This hand lever draws a loop tight and pulls a vacuum chamber's door the last millimetre onto its seal. Positions count from the upright pivot, lever shut.

- The pivot is a 4.95 mm pin through a base 3.8 mm thick, whose ear reaches 6.5 mm round it. A heel 7 mm from the pivot stops the lever, 90 degrees open.
- The base's front edge, 19 mm in front and 16 to 43 mm inboard, stops the shut lever.
- The loop's 8.95 mm cross pin turns in the lever and is pulled with 400 N towards a hook 54 mm behind and 4 mm inboard. The seal's push must hold the lever shut.
- Both pins leave at least 9.6 mm between retaining faces.
- A grip with a 10.1 x 7.6 mm socket, 85 mm inboard and 36 mm in front, takes at most 100 N.
- 200 a year.

To stay shut without a catch, the lever must stop just past dead centre. I put the cross pin 23 mm straight in front of the pivot. The hook lies 4 mm inboard, so the pin ends about 4 degrees beyond the line from hook to pivot, and the loop's pull presses the lever onto its stop.

Over the last millimetre of draw the pull has an arm of at most 5.6 mm, so the hand needs 400 x 5.6 / 85 = 26 N.

Plate of 9.53 mm fits between the pins' retaining faces. A 4.3 mm slot makes a fork over the base. Its floor, 7 mm from the pivot, clears the ear and meets the heel when open.

Beside the hub the arm is 12 mm deep: 100 x 72 x 6 / (9.53 x 12²) = 31 MPa, so S235 is enough. The outline is laser-cut, then fork and holes are milled; zinc keeps off rust.

The model, in OpenSCAD:

```openscad
// Latch lever.

$fn = 96;
eps = 0.01;

SHEET = 1.9;
PLATE = 9.53;
CRANK = 23;
LEVER_RADIUS = 8;
LEVER_STOP = 19;
LEVER_KNEE = 36;
TANG_START = 70;
TANG_END = 92;
TANG_Y = 36;
TANG = 7;
FORK_FLOOR = 7;
FORK_WIDTH = 2 * SHEET + 0.5;
PIVOT_D = 5;
CROSS_PIN_D = 9;

// Points of corner p between its neighbours a and b, rounded to radius r
function rounded_corner(a, p, b, r) =
    r == 0 ? [p] :
    let (
        u = (a - p) / norm(a - p),
        v = (b - p) / norm(b - p),
        half = acos(u * v) / 2,
        centre = p + (u + v) / norm(u + v) * r / sin(half),
        start = p + u * r / tan(half) - centre,
        from = atan2(start[1], start[0]),
        sweep = -sign(cross(u, v)) * (180 - 2 * half),
        steps = ceil($fn * abs(sweep) / 360)
    )
    [for (i = [0 : steps])
        centre + r * [cos(from + sweep * i / steps), sin(from + sweep * i / steps)]];

module lever_outline() {
    r = LEVER_RADIUS;
    front = -CRANK - LEVER_RADIUS;
    tang_front = -TANG_Y - TANG / 2;
    tang_back = -TANG_Y + TANG / 2;

    // [corner, fillet radius]
    corners = [
        [[r, r], 6],
        [[-r, r], 6],
        [[-r, -LEVER_STOP], 5],
        [[-LEVER_KNEE, -LEVER_STOP], 0],
        [[-TANG_START, tang_back], 0],
        [[-TANG_END, tang_back], 0],
        [[-TANG_END, tang_front], 0],
        [[-TANG_START, tang_front], 0],
        [[-LEVER_KNEE, front], 20],
        [[r, front], r]
    ];
    n = len(corners);

    polygon([
        for (i = [0 : n - 1])
            each rounded_corner(corners[(i + n - 1) % n][0], corners[i][0],
                                corners[(i + 1) % n][0], corners[i][1])
    ]);
}

module lever() {
    difference() {
        linear_extrude(height = PLATE, center = true)
            lever_outline();
        cylinder(d = PIVOT_D, h = PLATE + 2 * eps, center = true);
        translate([0, -CRANK, 0])
            cylinder(d = CROSS_PIN_D, h = PLATE + 2 * eps, center = true);
        translate([-LEVER_RADIUS - eps, -FORK_FLOOR, -FORK_WIDTH / 2])
            cube([2 * LEVER_RADIUS + 2 * eps, 2 * LEVER_RADIUS, FORK_WIDTH]);
    }
}

lever();
```
